Here is the piece that lets a fitter open our exhaust clamp by hand. It turns on a 5.2 mm rivet, which is the datum. Around the rivet is a 10 mm sleeve, 22.4 mm long, inside a band loop 22 mm wide and 12.4 mm across.

It must hook the clamp's bolt. The bolt's axis crosses the rivet's at right angles. Its head is a round bar parallel to the rivet, 15.7 mm away, 8.6 mm in diameter and 22 mm long, though only 18.2 mm long on the side it pulls with. The 6.35 mm shank runs on away from the rivet. When the clamp is tight, the sleeve and the head bed on the back of the ring's retainer, a rounded ridge 10.5 mm wide 2 mm below its top, which the hook must straddle without touching.

The pull is 4.7 kN, at worst 6.8 kN. With the nuts slack only about 10 N remains, and that alone must keep the hook shut. A gloved thumb lifts it. It lives at 350 °C in road salt. Make 50,000 a year.

One folded yoke can do it: two cheeks on the rivet and an end wall behind the bolt's head. The cheeks are 22.6 mm apart, so the sleeve has 0.2 mm of play and keeps them off the band.

The wall is raked 15 degrees to the bolt, so the pull tends to draw the yoke further on. That sets it 19.5 mm from the rivet: 15.7 cos 15° + 4.3. The shank's slot is 6.8 mm wide and ends where it meets the shank at 17 degrees. A V mouth 17 mm wide leads the shank in and clears the retainer's back.

I use 2 mm half-hard 301. The cheeks are 13 mm wide with 5.4 mm holes, leaving 30.4 mm² across the holes, or 155 MPa. A small set in the wall is possible at 6.8 kN and must be tested.

It is blanked, formed in one die and pierced. The cheek bends cross the grain, but their 2 mm radius is the limit for this temper. A 16 mm wide tab, turned out 25 degrees, takes the thumb.

CAD program (OpenSCAD, mm):

```openscad
// Latch. The rivet's axis is z; the wall stands at -x, with its slot open to +y.

$fn = 96;
eps = 0.01;

BOLT_D = 6.35;
LATCH_T = 2;
LATCH_BEND = 2;
CHEEK_W = 13;
CHEEK_GAP = 22.6;
CHEEK_LEAN = 25;
WALL_AT = 19.5;
LATCH_HOLE = 5.4;
LATCH_SLOT_W = 6.8;
SEATED_RAKE = 17; // the slot ends where it meets the shank at this rake
MOUTH_W = 17;
MOUTH_ANGLE = 30; // a V at the slot's mouth leads the shank in, and clears the retainer's back when tight
TAB_W = 16;
TAB_L = 3;
TAB_ANGLE = 25;
TAB_TAPER = 15;
CHEEK_ROOT = WALL_AT - LATCH_BEND;
WALL_L = CHEEK_W / cos(CHEEK_LEAN);
WALL_NEAR = WALL_L / 2 - CHEEK_ROOT * tan(CHEEK_LEAN);
WALL_FAR = WALL_NEAR - WALL_L;
LATCH_SLOT_DEPTH = WALL_NEAR + (WALL_AT + LATCH_T) * tan(SEATED_RAKE) + BOLT_D / 2 / cos(SEATED_RAKE);
MOUTH_DEPTH = MOUTH_W / 2 * tan(MOUTH_ANGLE);
GRIP = CHEEK_GAP + 2 * LATCH_T;

function arc(r, from, to, steps) =
    [for (i = [0:steps]) let (a = from + (to - from) * i / steps) r * [cos(a), sin(a)]];

// wall, with its two bends
module bend_centres() {
    h = CHEEK_GAP - 2 * LATCH_BEND;
    translate([-CHEEK_ROOT, -h / 2])
        square([2 * WALL_AT, h]);
}

module channel() {
    rotate([90, 0, 0])
        linear_extrude(4 * WALL_AT, center = true)
            difference() {
                offset(r = LATCH_BEND + LATCH_T) bend_centres();
                offset(r = LATCH_BEND) bend_centres();
            }
}

// cheeks
module outline() {
    back = -WALL_AT - LATCH_T - eps;
    linear_extrude(2 * GRIP, center = true)
        difference() {
            polygon(concat(
                [[back, WALL_NEAR], [-CHEEK_ROOT, WALL_NEAR]],
                arc(CHEEK_W / 2, 90 + CHEEK_LEAN, CHEEK_LEAN - 90, 48),
                [[-CHEEK_ROOT, WALL_FAR], [back, WALL_FAR]]
            ));
            circle(d = LATCH_HOLE);
        }
}

// thumb tab, drawn from the centre of its bend
module tab_profile() {
    r_in = LATCH_BEND;
    r_out = LATCH_BEND + LATCH_T;
    c = cos(TAB_ANGLE);
    s = sin(TAB_ANGLE);
    tip = [-TAB_L * s, -TAB_L * c];
    polygon(concat(
        [[r_in, eps], [r_out, eps]],
        arc(r_out, 0, -TAB_ANGLE, 8),
        [[r_out * c, -r_out * s] + tip, [r_in * c, -r_in * s] + tip],
        arc(r_in, -TAB_ANGLE, 0, 8)
    ));
}

// its sides taper
module taper() {
    root = TAB_W / 2;
    end = root - 2 * TAB_L * tan(TAB_TAPER);
    rotate([90, 0, 90])
        linear_extrude(4 * WALL_AT, center = true)
            polygon([
                [2 * eps, root], [0, root], [-2 * TAB_L, end],
                [-2 * TAB_L, -end], [0, -root], [2 * eps, -root]
            ]);
}

module tab() {
    translate([-WALL_AT - LATCH_T - LATCH_BEND, WALL_FAR, 0])
        intersection() {
            linear_extrude(GRIP, center = true) tab_profile();
            taper();
        }
}

// slot for the shank, and its mouth
module slot() {
    translate([-WALL_AT - LATCH_T - eps, WALL_NEAR, 0])
        rotate([90, 0, 90])
            linear_extrude(LATCH_T + 2 * eps) {
                hull()
                    for (side = [-1, 1])
                        translate([side * (LATCH_SLOT_DEPTH - LATCH_SLOT_W / 2), 0])
                            circle(d = LATCH_SLOT_W);
                polygon([[MOUTH_DEPTH, 0], [0, MOUTH_W / 2], [-MOUTH_DEPTH, 0], [0, -MOUTH_W / 2]]);
            }
}

difference() {
    union() {
        intersection() {
            channel();
            outline();
        }
        tab();
    }
    slot();
}
```
